Two of these, side by side, hold a 7 kg battery up inside a robot's hull, between two bulkheads 8 mm thick whose middles lie 155 mm either side of the centre. Each bulkhead has a notch 16 mm wide and 12 mm high, open below, with an M4 thread in its roof; the battery stands on feet 4 mm high with M5 threads at ±130 mm. A thin belly pan closes the hull right under the notches, and when the robot, 903 N in weight, grounds on a stair's edge, the pan passes that force up to the pair. Four are needed a year, for a dry interior.

Grounding is the case that counts, since the battery alone weighs only 69 N. With half the robot's weight in the middle of each bearer, a 15 × 12 mm bar of 6061-T6 sees 450 × 310 / 4 / (15 × 12² / 6) = 97 MPa, well under its yield of about 275 MPa. It bends by about 1.9 mm, so it doesn't touch the battery 4 mm above.

The 12 mm height fills the notch, so the bar lies against the pan and backs it as a skid. The 15 mm width leaves 0.5 mm a side in the notch.

Flat bar of this section only needs sawing to 326 mm, 4 mm past each bulkhead, and drilling in a jig. Two M4 and two M5 holes are countersunk from below, because a screw head there would dent the pan. It needs no finish inside the hull.

The model, in OpenSCAD:

```openscad
// Battery bearer.

$fn = 96;

BULKHEAD_X = 155;
BULKHEAD = 8;
BEARER_W = 15;
BEARER_H = 12;
BEARER_SCREW_X = 130;
CLEAR = [[2, 2.4], [2.5, 2.9], [3, 3.4], [4, 4.5], [5, 5.5], [6, 6.6], [8, 9]];
SUNK_HEAD = 2.24;
eps = 0.01;

// A hole of this [radius, depth] profile, cut down from the origin.
module drilled(steps) {
    rotate_extrude()
        polygon([[0, eps], [steps[0][0], eps], for (s = steps) [s[0], -s[1]]]);
}

module countersunk(size, depth) {
    head = SUNK_HEAD * size / 2;
    shank = lookup(size, CLEAR) / 2;
    drilled([[head, 0], [shank, head - shank], [shank, depth + eps], [0, depth + eps]]);
}

difference() {
    translate([-(BULKHEAD_X + BULKHEAD), -BEARER_W / 2, 0])
        cube([2 * (BULKHEAD_X + BULKHEAD), BEARER_W, BEARER_H]);
    for (screw = [[4, BULKHEAD_X], [5, BEARER_SCREW_X]], s = [-1, 1])
        translate([s * screw[1], 0, 0])
            rotate([180, 0, 0])
                countersunk(screw[0], BEARER_H);
}
```
